A steel battery case, 378 mm long and 150 mm high, needs its left side, its rear, and the short right side behind a removable cover closed. Take the front lower left corner as datum, x right, y back, z up. Floor and top, 1.2 mm thick, have lips 13 mm high whose outer faces are x = 0 on the left and y = 378 at the rear. The front plate's back is y = 1.2. The cover ends at y = 328, and behind it the case's right face is x = 107.5, where floor and top have lips 5.5 mm high. Eight blocks bear on the rear at y = 375.6 and press with 144 N when the case stands on its end. Four foam pads, 40 mm long and 60 mm high, sit between blocks and left side, centred at y = 60.6, 150.6, 240.6 and 330.6 and z = 71.7, and gas from the blocks must get out. The case slides in a bay with 1 mm of play a side; 20,000 are built yearly.

One sheet can close all three sides, which saves two corner joints. It is 1.2 mm galvanised steel DX51D, slotted and joggled in a progressive die, with its ends folded on the brake.

Along the top and bottom the sheet steps inward by its own thickness. The stepped edges go behind the 13 mm lips for spot welding, and the outside stays flush for the bay. The rear wall lies inside the rear lips, so the blocks' 144 N presses it against them and the welds are not peeled.

From the rear wall a return runs 50 mm forward at x = 107.5 and closes the side behind the cover. It stops 0.4 mm short of the lips above and below. At the front, a 14 mm flange backs the front plate's edge. Three slots, 20 x 3.2 mm, let gas out.

The model, in CadQuery:

```python
"""Left wall. The origin is at mid-height of the case's front left edge, 75 mm above the lower corner."""

from math import radians, tan
import cadquery as cq

H = 150
L = 378
T, R = 1.2, 1.2  # sheet and inside bend radius
BEND = T + R
GAP = 0.4
CORNER = 1
TAIL = 107.5
COVER_END = 328
SEAM_LIP = 5.5
JOG_ANGLE = 30  # a tongue's ramp
NOTCH = 3
WALL_EDGE, WALL_SLOT, WALL_SLOTS = 16.5, (20, 3.2), ((296, 0), (105, 39), (105, -39))
LAP = 14  # the flange behind the front plate's edge


def fold(plane, points, width, t=T, r=R):
    """Sheet of a width centred on the workplane, folded along points with the metal on their left."""
    p = [cq.Vector(*q) for q in points]
    ways = [(b - a).normalized() for a, b in zip(p, p[1:])]
    lefts = [cq.Vector(-way.y, way.x) for way in ways]
    sides = []
    for depth in (0, t):
        side = [p[0] + lefts[0] * depth]
        for i, corner in enumerate(p[1:-1]):
            a, b = ways[i], ways[i + 1]
            setback = (r + t if a.cross(b).z > 0 else r) * tan(a.getAngle(b) / 2)
            side.append(corner - a * setback + lefts[i] * depth)
            side.append(corner + b * setback + lefts[i + 1] * depth)
        side.append(p[-1] + lefts[-1] * depth)
        sides.append(side)
    near, far = sides
    profile = plane.moveTo(far[0].x, far[0].y)
    for side in (near, far[::-1]):
        profile = profile.lineTo(side[0].x, side[0].y)
        for straight, bend in zip(side[1::2], side[2::2]):
            profile = profile.lineTo(straight.x, straight.y).tangentArcPoint((bend.x, bend.y), relative=False)
        if side is near:
            profile = profile.lineTo(side[-1].x, side[-1].y)
    return profile.close().extrude(width / 2, both=True)


half, end, y0, y1 = H / 2 - WALL_EDGE, L - T, T + BEND, L - T - BEND
wall = fold(cq.Workplane("XY"), [(2 * BEND, end), (0, end), (0, T), (LAP, T)], 2 * half)

# rear wall, spot-welded inside the lips of top and floor
rear = (
    cq.Workplane("XZ", origin=(0, end, 0))
    .center((BEND + TAIL) / 2, 0)
    .rect(TAIL - 3 * BEND, H - 2 * BEND)
    .extrude(T)
    .edges("|Y")
    .fillet(CORNER)
)
root = cq.Workplane("XZ", origin=(1.5 * BEND, end, 0)).rect(BEND, 2 * half).extrude(T)
rear = (
    rear.union(root)
    .edges("|Y")
    .edges(cq.selectors.BoxSelector((2 * BEND - 0.1, 0, -half - 0.1), (2 * BEND + 0.1, L, half + 0.1)))
    .fillet(2 * CORNER)
)

back = H / 2 - SEAM_LIP - GAP  # closes the shell behind the cover
flange = (
    fold(
        cq.Workplane("XY"),
        [(TAIL, end - (L - COVER_END)), (TAIL, end), (TAIL - BEND - 1, end)],
        2 * back,
    )
    .faces("<Y")
    .edges("|X")
    .fillet(CORNER)
)

# a joggled tongue that steps inward, to go behind its neighbour
lead = BEND * tan(radians(JOG_ANGLE / 2))
reach = WALL_EDGE - BEND - GAP
tongue = (
    fold(
        cq.Workplane("XZ", origin=(0, (y0 + y1) / 2, 0)),
        [
            (T, half + reach),
            (T, half + lead + T / tan(radians(JOG_ANGLE))),
            (0, half + lead),
            (0, half - 1),
        ],
        y1 - y0 - 2 * NOTCH,
    )
    .faces(">Z")
    .edges("|X")
    .fillet(CORNER)
)

slots = cq.Workplane("YZ").pushPoints(WALL_SLOTS).slot2D(*WALL_SLOT).extrude(T)

result = (
    wall.union(rear)
    .union(flange)
    .union(tongue)
    .union(tongue.mirror("XY"))
    .cut(slots)
)
```
